This part is one of two upright side members that carry a quadcopter's motor out from its body, right under the propeller's wash. Measure inboard from the motor's axis and up from the top of the body's bottom plate. The motor's mount has M3 threads 4.5 mm outboard and 10.5 mm inboard, both 5 mm up. The body's post has M3 threads 152.5 mm inboard, 5 and 15 mm up. The 3 mm bottom plate has a slot from 150.9 to 156.1 mm, 4.2 mm wide, and the deck's underside is 20 mm up.

The member takes 15.5 N upward at the motor's axis, and knocks in bad landings, after which it should be bent and not secretly cracked. Within 20 mm of the axis it must stay below 17 mm. We need 2,000 a year.

The wash asks for a thin member and the bending for a deep one, so I stand a 4 mm plate on edge and open it into a truss. It is 10.5 mm deep at the motor and grows to the full 20 mm at the root, as the moment does.

At the last window the moment is 15.5 N x 139 mm = 2,150 N mm. The chords' middles are 17.9 mm apart, so each carries 120 N on 2 x 4 mm: 15 MPa. That is little for 7075-T6, which I choose because it bends visibly before it breaks.

Uprights and diagonals are 2.2 mm wide, and the bays grow from 14 mm to 19 or 20 near the root as the plate deepens, so the diagonals keep a useful slope. The outline is routed from sheet. Window corners have a 0.8 mm radius for a 1.5 mm cutter, and a relief beside the 5 mm tab lets the lower edge sit flat on the plate.

The model, in CadQuery:

```python
"""Outer truss. x, called s below, runs inboard from the tip, which is 10 mm outboard of the motor's axis; y runs up from the top of the bottom plate."""

import cadquery as cq

ARM_ANGLE, ARM_SPREAD = 25.5, 9.5  # the arm's middle line from the quadcopter's crosswise axis, and each truss from that line
BOTTOM_T = 3
BAY_H = 20
M3_CLEAR = 3.2
RELIEF_R = 1.1
TRUSS_T, TRUSS_TIP_H, TRUSS_FLAT = 4, 10.5, 22
CHORD, WEB, WINDOW_R = 2, 2.2, 0.8
TIP_HOLES, TIP_HOLE_Z, TIP_WINDOW = (5.5, 20.5), 5, (6, 5)
TAB_LENGTH = 5
TRUSSES = {
    # bays: the uprights; rises: whether the first diagonal climbs toward the root; post: the side that the root post is on
    "outer": dict(angle=ARM_ANGLE - ARM_SPREAD, side=1, length=166, full=150, bays=(31, 45, 60.5, 76, 93.5, 111, 131, 150), rises=False, post=-1),
    "inner": dict(angle=ARM_ANGLE + ARM_SPREAD, side=-1, length=185, full=160, bays=(24.5, 38, 52.5, 68, 84, 101.5, 120, 140.5, 160), rises=True, post=1),
}
KEY_WINDOW = (27.8, 3.6, 6)  # s, width and height of the small window in the outer truss
POST_HOLE_Z = (5, 15)
ROOT_HOLE = 3.5  # from the root end


def relieved(corners, radius=RELIEF_R):
    """Centres of the cutter's reliefs; a corner is x, y and the two signs of its open side."""
    return [(x + 0.65 * radius * i, y + 0.65 * radius * j) for x, y, i, j in corners]


def truss_height(kind, s):
    return min(BAY_H, TRUSS_TIP_H + (BAY_H - TRUSS_TIP_H) * max(s - TRUSS_FLAT, 0) / (TRUSSES[kind]["full"] - TRUSS_FLAT))


def truss_holes(kind):
    return [*[(s, TIP_HOLE_Z) for s in TIP_HOLES], *[(TRUSSES[kind]["length"] - ROOT_HOLE, z) for z in POST_HOLE_Z]]


def rounded_window(s, width, height):
    return cq.Workplane("XY").box(width, height, 2 * TRUSS_T).edges("|Z").fillet(WINDOW_R).translate((s, TIP_HOLE_Z, 0))


kind = "outer"

sizes = TRUSSES[kind]
end, tab = sizes["length"], sizes["length"] - TAB_LENGTH
part = (
    cq.Workplane("XY")
    .polyline([(0, 0), (tab, 0), (tab, -BOTTOM_T), (end, -BOTTOM_T), (end, BAY_H), (sizes["full"], BAY_H), (TRUSS_FLAT, TRUSS_TIP_H), (0, TRUSS_TIP_H)])
    .close()
    .extrude(TRUSS_T / 2, both=True)
)
reliefs = cq.Workplane("XY").pushPoints(relieved([(tab, 0, -1, -1)])).circle(RELIEF_R).extrude(TRUSS_T, both=True)
holes = cq.Workplane("XY").pushPoints(truss_holes(kind)).circle(M3_CLEAR / 2).extrude(TRUSS_T, both=True)
part = part.cut(reliefs).cut(holes).cut(rounded_window(sum(TIP_HOLES) / 2, *TIP_WINDOW))
if kind == "outer":
    part = part.cut(rounded_window(*KEY_WINDOW))

windows = cq.Sketch()
for bay, (a, b) in enumerate(zip(sizes["bays"], sizes["bays"][1:])):
    a, b = a + WEB / 2, b - WEB / 2
    low_a, low_b = cq.Vector(a, CHORD), cq.Vector(b, CHORD)
    high_a, high_b = cq.Vector(a, truss_height(kind, a) - CHORD), cq.Vector(b, truss_height(kind, b) - CHORD)
    rises = sizes["rises"] == (bay % 2 == 0)
    # each triangle is its apex, then the two ends of the diagonal, anticlockwise
    if rises:
        triangles = [(low_b, high_b, low_a), (high_a, low_a, high_b)]
    else:
        triangles = [(low_a, low_b, high_a), (high_b, high_a, low_b)]
    for apex, start, stop in triangles:
        reach = (apex - start).cross((stop - start).normalized()).Length
        share = 1 - WEB / 2 / reach
        points = [(apex + (corner - apex) * share).toTuple()[:2] for corner in (apex, start, stop)]
        windows = windows.polygon([*points, points[0]])
windows = windows.vertices().fillet(WINDOW_R)

result = part.cut(cq.Workplane("XY").placeSketch(windows).extrude(TRUSS_T, both=True))
```
